Where neighbouring coils cross at the ends of a servo motor's stator, they belong to different phases, with up to 320 V between them. Keep them apart.

Put 0° at the middle of one border; radii are from the shaft axis. One coil lies in an outer layer, from radius 30.95 to 35.2, and the next in an inner layer, from 26.6 to 30.7. They overlap for 15° each way. At −15.75° a radial gap of 1.5° runs outward through the outer layer, and at +15.75° a like gap runs inward through the inner one. The end turns are 10 mm long along the shaft.

The rotor passes at radius 25.25 during assembly. A sleeve of 0.25 mm film, as high as the barriers, lies round their tips from radius 36.5 to 36.75 and insulates the end turns from the housing, which begins at radius 37.2. Along the shaft, 2.5 mm is free outside the end turns; toward the stack, the slots' insulation ends 2 mm from them. The winding is varnished and may reach 155 °C. Nine borders at each end make 54,000 pieces a year.

The border between two coils has three stretches: out through one gap, along between the layers, and in through the other gap. A flat strip between the layers would leave both radial gaps bare, so the barrier is a curved Z that follows all three.

It is 0.25 mm polyester film with aramid facing, formed hot and trimmed. The film just fills the space between the layers. The arc spans 28.8° at radius 30.7, and folds of 0.3 mm inside radius place the two legs in the middle of their gaps.

The outer leg ends at radius 36.5, 1.3 mm past the copper. The inner one ends at 26, 0.6 mm past it, and still clears the passing rotor by 0.75 mm.

Along the shaft the barrier is 14 mm high, 2 mm proud of the end turns on both sides. On the side away from the stack, a spark has to go over 4 mm to get round that edge. Toward the stack it has some 2 mm to go, from the wires where they leave a slot to the next coil's end turn. The way round the inner leg's end is shorter still: 0.6 mm in, across the film and 0.6 mm out, about 1.5 mm. At some 3 kV per mm of air, that is still ample for 320 V. The Z is the same at both ends of the stator, so one form makes all 18.

CAD program (CadQuery, mm):

```python
"""Phase barrier. A Z that follows the whole border between two coils: past one's crossover, between their layers, and past the other's crossover."""

import math

import cadquery as cq

FILM_T = 0.25
FOLD_R = 0.3
TURN_START = 4.5
TURN_END = 14.5
TURN_MID = 30.7
BARRIER_ARC, BARRIER_IN, BARRIER_OUT, BARRIER_PROUD = 28.8, 26, 36.5, 2  # a sleeve of the same film and height lies round them


def film_side(line, heading, flat, folds):
    """The right-hand side of a folded film. It runs along the first flat; each fold is an angle to the left, an inside radius and the next flat."""
    line = line.polarLine(flat, heading)
    for angle, radius, flat in folds:
        if angle > 0:
            radius += FILM_T
        chord = 2 * radius * math.sin(math.radians(abs(angle) / 2))
        direction = math.radians(heading + angle / 2)
        line = line.tangentArcPoint((chord * math.cos(direction), chord * math.sin(direction)))
        heading += angle
        line = line.polarLine(flat, heading)
    return line


def folded(line, heading, flat, folds):
    """The outline of a folded film: out along one side, across the end and back along the other."""
    flats = [flat] + [fold[2] for fold in folds]
    back = [(-angle, radius, before) for (angle, radius, _), before in zip(folds, flats)][::-1]
    end = heading + sum(fold[0] for fold in folds)
    line = film_side(line, heading, flat, folds).polarLine(FILM_T, end + 90)
    return film_side(line, end + 180, flats[-1], back).close()


BARRIER_H = TURN_END - TURN_START + 2 * BARRIER_PROUD


def barrier_folds():
    middle, corner = TURN_MID + FILM_T / 2, FOLD_R + FILM_T / 2
    return 180, BARRIER_OUT - middle - corner, [(-90, FOLD_R, FOLD_R), (BARRIER_ARC, TURN_MID, FOLD_R), (90, FOLD_R, middle - corner - BARRIER_IN)]


tip = (
    cq.Workplane("XY")
    .transformed(rotate=(0, 0, -BARRIER_ARC / 2))
    .moveTo(BARRIER_OUT, -2 * FOLD_R)
)

result = folded(tip, *barrier_folds()).extrude(BARRIER_H / 2, both=True)
```
